Background: a drone's outrunner motor has a fixed half that holds the windings and bearings. This part is its structure, 8,000 a year.

Heights are from the arm's top face, in mm:
- Four M3 screws stand 3.5 out of the arm, 90° apart, at radii of 8 and 9.5 alternately.
- Two bearings, 4 × 9 × 4, at 1 to 5 and 9.6 to 13.6. The lower one is pushed up, the upper one down.
- The wound stator has a 10.84 bore, is 7 tall and sits at 6.1. Its coils hang to 4.6.
- The spinning ring, 27.6 across, starts at 5.7.
- Three leads, 2.2 thick, must get out sideways.
- Loads: 13 N of upward pull and 0.145 N m of torque.
- Cooling air must reach the coils. Outdoor use, dust, low weight.

The bearings and stator must share one axis or the rotor rubs, so this is a turned part. Milling then opens the foot. I choose 7075 for strength at low weight, and anodise it for outdoor use.

A central tube, 10.8 mm outside, takes the stator, which rests on a 12 mm collar at 6.1 mm. The bearings press into 8.99 mm seats from either end, against an 8 mm bore left between them. That inner shoulder takes both axial pushes. A small relief at the upper shoulder lets the bearing sit flat.

The floor is 3.5 mm thick, so the screws use all of it and stop 1.1 mm short of the coils. Milling leaves four legs, 8 mm wide, each round one screw. Air enters and the leads leave between them. A thin rim joins the legs and ends 0.3 mm below the spinning ring.

The part in CadQuery (millimetres):

```python
"""Motor base."""

from math import cos, radians, sin, sqrt

import cadquery as cq

MOTOR_D = 27.6
MOTOR_HOLES = [(8, 45), (9.5, 135), (8, 225), (9.5, 315)]  # radius, angle: the 16 x 19 cross
BASE_FOOT_R = 11.8
BASE_FLOOR = 3.5
BASE_RIM = (4.3, 5.4)
BASE_POCKET_R = 12.2
BASE_LEG_W = 8
BASE_WINDOW_R = 3.5
TUBE_D = 10.8
TUBE_BORE = 8
TUBE_COLLAR_D = 12
BEARING_D = 9
BEARING_W = 4
BEARING_SEAT = BEARING_D - 0.01  # N7
BEARING_Z = (1, 9.6)
SEAT_RELIEF = (0.5, 0.1)  # width, depth: the upper bearing sits flat on its shoulder
TUBE_TOP = BEARING_Z[1] + BEARING_W
STATOR_Z = 6.1
CHAMFER = 0.3


def polar(r, angle):
    return r * cos(radians(angle)), r * sin(radians(angle))


def base_window():
    """The opening between two legs, about +x."""
    apex = BASE_LEG_W / sqrt(2)
    return (
        cq.Workplane("XY")
        .polyline([(apex, 0), (apex + 14, -14), (apex + 14, 14)])
        .close()
        .extrude(BASE_RIM[0])
        .edges("|Z")
        .edges("<X")
        .fillet(BASE_WINDOW_R)
    )


r, seat, bore = MOTOR_D / 2, BEARING_SEAT / 2, TUBE_BORE / 2
relief_r, relief_z = seat + SEAT_RELIEF[1], BEARING_Z[1] + SEAT_RELIEF[0]
base = (
    cq.Workplane("XZ")
    .polyline([
        (seat + CHAMFER, 0), (BASE_FOOT_R, 0), (r, BASE_RIM[0]), (r, BASE_RIM[1]), (BASE_POCKET_R, BASE_RIM[1]),
        (BASE_POCKET_R, BASE_FLOOR), (TUBE_COLLAR_D / 2, BASE_FLOOR), (TUBE_COLLAR_D / 2, STATOR_Z), (TUBE_D / 2, STATOR_Z),
        (TUBE_D / 2, TUBE_TOP - CHAMFER), (TUBE_D / 2 - CHAMFER, TUBE_TOP), (seat + CHAMFER, TUBE_TOP), (seat, TUBE_TOP - CHAMFER),
        (seat, relief_z), (relief_r, relief_z), (relief_r, BEARING_Z[1]), (bore, BEARING_Z[1]),
        (bore, BEARING_Z[0] + BEARING_W), (seat, BEARING_Z[0] + BEARING_W), (seat, CHAMFER),
    ])
    .close()
    .revolve(360, (0, 0, 0), (0, 1, 0))
)

window = base_window()
for k in range(len(MOTOR_HOLES)):
    base = base.cut(window.rotate((0, 0, 0), (0, 0, 1), k * 360 / len(MOTOR_HOLES)))

holes = cq.Workplane("XY").pushPoints([polar(*h) for h in MOTOR_HOLES]).circle(1.5).extrude(BASE_FLOOR)

result = base.cut(holes)
```
